- Guides the upright stem of a mower's front caster. The stem turns without end, and drops 8 mm by the caster's own 1.7 N when the mower is lifted; that drop must never stick.
- Datum: top of the chassis boss, 120 mm above the ground.
- The boss has a tapered bore, 14.0 mm at the top and 13.8 mm at the bottom, 10 mm deep. Its upper mouth has a chamfer of 1 mm at 45 degrees, which leaves room for a fillet under a flange. A cap above leaves a gap of 2.0 mm, 23.7 mm across, to hold this part down.
- Stem: 8 mm steel rod, chromed. Its lower bend begins 12 mm below the datum.
- A holder on the stem, 12.3 mm inside, surrounds the upper part. Its stop is 30 mm above the datum and must land here after the 8 mm.
- Loads: 45 N upward, 18 mm behind the stem, and 22 N sideways at the ground.
- Soil and wet grass from below.

A stem that must drop by 1.7 N needs low friction and a long guide. Acetal slides on chrome without grease and hardly swells in the wet. The bush is 33 mm long, four stem diameters, from 11 mm below the datum to 22 mm above it, where the stop lands. Its lower end carries about 125 N, or 2 MPa over 8 x 8 mm.

The bore is 8.3 mm, so the stem stays free after plating, pressing in and cold. A moulded bore would need draft, so this one is reamed straight after moulding. Its lower edge stays sharp and scrapes soil off the stem.

Outside, the lower part follows the boss's taper with 0.06 mm of grip. A 2 mm flange, 23.4 mm across, fills the gap under the cap. The sleeve above is 12 mm across, to pass inside the holder. A flat on the flange keeps the gate's mark off the neighbouring wall.

The model, in CadQuery:

```python
"""Caster bush. z = 0 is the top of its flange, by which the cap holds it in its tapered seat. The stem runs in its reamed bore, whose sharp lower edge scrapes it clean."""

import math
import cadquery as cq

PIN_DRAFT = 0.55
GATE_ROOM = 0.6
RIB_R = 1
POCKET_Z = 110
ROD_D = 8
BUSH_Z = 122
SLEEVE_Z = 142
BUSH_D = 14
BUSH_FLANGE = 23.4
SLEEVE_D = 12
STEM_PLAY = 0.3


def slope(degrees):
    return math.tan(math.radians(degrees))


r, hole, low, top = BUSH_D / 2 + 0.03, (ROD_D + STEM_PLAY) / 2, POCKET_Z - 1 - BUSH_Z, SLEEVE_Z - BUSH_Z
lean = slope(PIN_DRAFT)

bush = (
    cq.Workplane("XZ")
    .polyline([
        (hole + 0.3, top),
        (SLEEVE_D / 2 - top * lean, top),
        (SLEEVE_D / 2, 0),
        (BUSH_FLANGE / 2, 0),
        (BUSH_FLANGE / 2, -2),
        (r, -2),
        (r + (low + 3) * lean, low + 1),
        (hole + 0.6, low),
        (hole, low),
        (hole, top - 0.5),
    ])
    .close()
    .revolve(360, (0, 0, 0), (0, 1, 0))
)

# the roots of the sleeve and the bush at the flange
bush = (
    bush.edges("%CIRCLE")
    .filter(lambda e: -3 < e.Center().z < 1 and e.radius() < BUSH_FLANGE / 2 - 1)
    .fillet(RIB_R)
)

# flat for the gate
gate = (
    cq.Workplane("XY")
    .box(BUSH_FLANGE / 2, 12, 2, centered=(False, True, False))
    .translate((BUSH_FLANGE / 2 - GATE_ROOM, 0, -2))
)

result = bush.cut(gate)
```
